- One of two short pivots on which a prosthetic knee's shin frame rocks, one on each side.
- Distances run outward from the knee's centre plane.
- The body has a blind socket of 13.96 mm diameter, with its floor at 13.4 mm and its mouth at 26 mm. The stub must sit tight in it, yet come out again from outside for repair.
- A plastic sealing sleeve of 13.9 mm bore surrounds the stub from 26 to 30.5 mm.
- The frame turns on it in a PTFE-lined bush of 14 mm bore, from 30.6 to 36.6 mm.
- An end cap brings a collar 7.8 mm across and 2 mm long, then an M6 x 1 thread to 9.5 mm.
- Load: up to 3.9 kN across the axis at the bush; the frame rocks by 10 degrees.
- Wet, without grease. Number needed: 3,000 a year.

I keep one diameter from end to end, so the stub can be ground in a single pass. At 13.99 mm it is 0.03 mm tight in the socket and still runs free in the bush. Stainless 420, turned and hardened, gives the dry bush a hard face that doesn't rust.

It is 23.3 mm long and ends 0.1 mm outside the bush, so the cap seats on the stub and leaves the frame free to turn.

The worst section is at the socket's mouth: 3.9 kN x 7.6 mm = 30 N m, about 114 MPa with the threaded hole taken off.

A blind press fit traps air. The 5 mm tap drill therefore runs right through and lets it out. The inner end has a recess 8 mm wide and 8 mm deep, and the rim round it seats on the socket's floor. The cap's M6 thread also takes a puller, which is how the stub comes out again.

The model, in OpenSCAD:

```openscad
// Stub shaft. One diameter from end to end. Its rim seats on the socket's floor, the air leaves through it, and the cap's thread takes a puller.
// z runs outward from the stub's inner end, which lies 13.4 mm from the knee's centre plane.

$fn = 96;
eps = 0.01;

SHAFT_D = 14;
LOWER_FACE = 36.6;
CAP_COLLAR = [7.8, 2];
CAP_THREAD = 6;
CAP_SHANK = 9.5;
STUB_END = 13.4;
STUB_RECESS = [8, 8];

CAP_HOLE = [CAP_THREAD, 1, CAP_SHANK + 1.5];  // diameter, pitch, depth
CAP_RECESS = [CAP_COLLAR[0] + 0.2, CAP_COLLAR[1] + 0.3];
STUB_LENGTH = LOWER_FACE + 0.1 - STUB_END;

function pin_profile(d, length, lead = 0.5) =
    [[d / 2 - lead, 0], [d / 2, lead], [d / 2, length - lead], [d / 2 - lead, length]];

// A flat-bottomed hole down from z = 0.
module hole(d, depth) {
    translate([0, 0, -depth])
        cylinder(d = d, h = depth + eps);
}

// The half section between an outer line of [r, z] and the axis, revolved.
module turned(outside) {
    rotate_extrude()
        polygon(concat(outside, [[0, outside[len(outside) - 1][1]], [0, outside[0][1]]]));
}

difference() {
    turned(pin_profile(SHAFT_D - 0.01, STUB_LENGTH, 0.4));
    translate([0, 0, STUB_LENGTH]) {
        hole(CAP_HOLE[0] - CAP_HOLE[1], STUB_LENGTH + eps);
        hole(CAP_HOLE[0], CAP_HOLE[2]);
        hole(CAP_RECESS[0], CAP_RECESS[1]);
    }
    translate([0, 0, -eps])
        cylinder(d = STUB_RECESS[0], h = STUB_RECESS[1] + eps);
}
```
